Motor, position sensor and gear pins of a micro servo all sit in its middle body. Datum: front face, middle of the 23 × 10 mm outline; depths run to the rear.

- Covers: at depths 0 and 9.2, with round-ended pockets 22 × 8.8. The front one has its full width only from x = -3.4 on; a cable seal fills the rear one up to x = -9.6.
- Motor: 8 mm, x = 6.65, face at 3.2, nose 3 mm. It enters from behind with a 2.9 mm pinion on.
- Gear pins: 1.2 mm, x = -2.05 to depth 4.0 and x = 2.9 to depth 2.9. Seats in the front cover hold their front ends.
- Gears: up to 7.8 mm over tips on both pins, down to depth 1.95.
- Output bearing: 5 × 2, x = -7, front at 2.0; 28 N, 95 N in a crash.
- Sensor: 7.5 × 3.2, x = -7, face at 5.0, nose 3 × 0.8; peg 0.8 × 0.5, 3.1 mm toward the motor.
- Screws: M1.2, through, x = ±10.5, y = ±4.
- 1,500 a year.

The gears mesh well only if motor, pins and bearing are true to one another. I mill the case from 6061-T6 flat bar and cut the nose hole, pin holes and bearing seat in one set-up, from the front. The second set-up opens the rooms for motor and sensor, where position matters less. The precise seats are plugged during black anodising.

A deck at depth 2.0 separates gears from electrics. Each pin is pressed onto the floor of a blind hole, which sets its height without a gauge. The pin nearer the motor gets only 0.9 mm of grip, with 0.3 mm of metal left over the motor, so it relies on support at its front end too.

The motor's bore is 8.1 mm, for glue, and the close nose hole does the locating. A 0.9 mm wall stands between motor and sensor. Lips 0.5 mm high on both faces enter the covers with 0.03 mm of play and make a stepped path for dust along most of each joint.

The part in FreeCAD (millimetres):

```python
"""Main case."""

import math

import FreeCAD as App
import Part
from FreeCAD import Vector

CASE_L = 23
CASE_T = 10
MAIN_EDGE = 0.4
MAIN_H = 9.2
SCREW_X, SCREW_Y = 10.5, 4
CASE_SCREW_HOLE = 1.3
WALL = 0.6
ROOM_L, ROOM_W = 22, CASE_T - 2 * WALL  # inside both covers
LIP_H, LIP_PLAY = 0.5, 0.03
FRONT_LIP_FROM, REAR_LIP_FROM, REAR_LIP_TO = -3.4, -9.2, 8
LEAD_IN = 0.1
MODULE = 0.3
STAGES = [(7, 18), (8, 25), (8, 25), (8, 25), (8, 25)]  # teeth of pinion and wheel, from the motor on: 245:1
SHIFT, TIP_RELIEF = 0.5, 0.1  # pinions are shifted out and topped, wheels shifted in
CENTRES = [MODULE * (pinion + wheel) / 2 for pinion, wheel in STAGES]
OUTPUT_X = -7
MIDDLE_X = OUTPUT_X + CENTRES[4]
FIRST_X = MIDDLE_X + CENTRES[1]
MOTOR_X = FIRST_X + CENTRES[0]
DECK = -2
PIN_PRESS = 0.015
LIGHT_PRESS = 0.01
PIN = 1.2
FIRST_PIN_AT, MIDDLE_PIN_AT = -2.9, -4
PINS = [(FIRST_X, FIRST_PIN_AT), (MIDDLE_X, MIDDLE_PIN_AT)]
RECESS_PLAY, PINION_RECESS_R = 0.1, 2
LOW_BEARING = (1.5, 5, 2)
LOW_SEAT = LOW_BEARING[1] - LIGHT_PRESS
MOTOR_D = 8
MOTOR_AT = -3.2
MOTOR_NOSE = 3
MOTOR_BORE = MOTOR_D + 0.1
POT_AT = -5
POT_NOSE_HOLE = 3.05
POT_PEG_X = 3.1
POT_PEG_H = 0.5
POT_PEG_HOLE = 0.9
POT_ROOM_FROM, POT_ROOM_TO, POT_ROOM_W, CORNER_R = -10.8, 1.7, 8, 1.6
SEAM = -MAIN_H
SCREWS = [(sx * SCREW_X, sy * SCREW_Y) for sx in (-1, 1) for sy in (-1, 1)]


def tip_d(teeth, shift):
    return MODULE * (teeth + 2 + 2 * shift) - (TIP_RELIEF if shift > 0 else 0)


def wheel_tip_d(stage):
    return tip_d(STAGES[stage][1], -SHIFT)


def line(a, b):
    return Part.LineSegment(Vector(*a), Vector(*b)).toShape()


def arc(a, b, c):
    return Part.Arc(Vector(*a), Vector(*b), Vector(*c)).toShape()


def prism(outline, z, height):
    face = Part.Face(outline)
    face.translate(Vector(0, 0, z))
    return face.extrude(Vector(0, 0, height))


def circle_at(part, z, d):
    return [
        e
        for e in part.Edges
        if isinstance(e.Curve, Part.Circle)
        and abs(e.Curve.Center.z - z) < 1e-3
        and abs(e.Curve.Radius - d / 2) < 1e-4
    ]


def case_outline(edge):
    x, y = CASE_L / 2, CASE_T / 2
    points = [
        (x, y - edge), (x - edge, y), (edge - x, y), (-x, y - edge),
        (-x, edge - y), (edge - x, -y), (x - edge, -y), (x, edge - y),
    ]
    return Part.makePolygon([Vector(px, py, 0) for px, py in points + points[:1]])


def room_outline(play=0):
    end = ROOM_L / 2 - play
    r = ROOM_W / 2 - play
    x = end - r
    return Part.Wire([
        line((-x, -r, 0), (x, -r, 0)),
        arc((x, -r, 0), (end, 0, 0), (x, r, 0)),
        line((x, r, 0), (-x, r, 0)),
        arc((-x, r, 0), (-end, 0, 0), (-x, -r, 0)),
    ])


def gear_recess():
    """Room in the deck for the wheels and the motor's pinion."""
    wheel_r = wheel_tip_d(1) / 2 + RECESS_PLAY
    rooms = [(OUTPUT_X, wheel_r), (MIDDLE_X, wheel_r), (FIRST_X, wheel_r), (MOTOR_X, PINION_RECESS_R)]
    fillet = 0.5
    # every second point is the middle of an arc
    upper = []
    for (x1, r1), (x2, r2) in zip(rooms, rooms[1:]):
        d, far1, far2 = x2 - x1, r1 + fillet, r2 + fillet
        along = (d**2 + far1**2 - far2**2) / (2 * d)
        x, y = x1 + along, math.sqrt(far1**2 - along**2)
        upper += [
            (x1 + (x - x1) * r1 / far1, y * r1 / far1, 0),
            (x, y - fillet, 0),
            (x2 + (x - x2) * r2 / far2, y * r2 / far2, 0),
            (x2, r2, 0),
        ]
    upper.pop()
    lower = [(x, -y, 0) for x, y, _ in reversed(upper)]
    right = (MOTOR_X + PINION_RECESS_R, 0, 0)
    left = (OUTPUT_X - wheel_r, 0, 0)
    points = upper + [right] + lower + [left, upper[0]]
    return Part.Wire([arc(*points[i:i + 3]) for i in range(0, len(points) - 1, 2)])


def lip(start, end, z):
    room = prism(room_outline(LIP_PLAY), z, LIP_H)
    return room.common(Part.makeBox(end - start, CASE_T, LIP_H + 2, Vector(start, -CASE_T / 2, z - 1)))


def pot_room():
    r = POT_ROOM_W / 2
    x = POT_ROOM_FROM + r
    end = POT_ROOM_TO
    c = CORNER_R
    k = c * (1 - math.sqrt(0.5))
    return Part.Wire([
        arc((x, r, 0), (POT_ROOM_FROM, 0, 0), (x, -r, 0)),
        line((x, -r, 0), (end - c, -r, 0)),
        arc((end - c, -r, 0), (end - k, k - r, 0), (end, c - r, 0)),
        line((end, c - r, 0), (end, r - c, 0)),
        arc((end, r - c, 0), (end - k, r - k, 0), (end - c, r, 0)),
        line((end - c, r, 0), (x, r, 0)),
    ])


case = prism(case_outline(MAIN_EDGE), SEAM, MAIN_H)
case = case.fuse(lip(FRONT_LIP_FROM, CASE_L / 2, 0))
case = case.fuse(lip(REAR_LIP_FROM, REAR_LIP_TO, SEAM - LIP_H)).removeSplitter()
case = case.cut(prism(gear_recess(), DECK, LIP_H - DECK))
case = case.cut(prism(pot_room(), POT_AT, -MAIN_H))

case = case.cut(Part.makeCylinder(MOTOR_BORE / 2, MAIN_H, Vector(MOTOR_X, 0, MOTOR_AT - MAIN_H)))
case = case.cut(Part.makeCylinder(MOTOR_NOSE / 2, MAIN_H, Vector(MOTOR_X, 0, MOTOR_AT))).removeSplitter()
case = case.makeChamfer(LEAD_IN, circle_at(case, MOTOR_AT, MOTOR_NOSE))

# bearing seat
case = case.cut(Part.makeCylinder(LOW_SEAT / 2, LOW_BEARING[2], Vector(OUTPUT_X, 0, DECK - LOW_BEARING[2])))
case = case.cut(Part.makeCylinder(POT_NOSE_HOLE / 2, MAIN_H, Vector(OUTPUT_X, 0, DECK - MAIN_H))).removeSplitter()
case = case.makeChamfer(LEAD_IN, circle_at(case, DECK, LOW_SEAT))

for x, floor in PINS:
    case = case.cut(Part.makeCylinder((PIN - PIN_PRESS) / 2, DECK - floor, Vector(x, 0, floor)))
case = case.cut(Part.makeCylinder(POT_PEG_HOLE / 2, POT_PEG_H + LEAD_IN, Vector(OUTPUT_X + POT_PEG_X, 0, POT_AT)))
for x, y in SCREWS:
    case = case.cut(Part.makeCylinder(CASE_SCREW_HOLE / 2, MAIN_H + 2, Vector(x, y, SEAM - 1)))

result = case.removeSplitter()
Part.show(result)
```
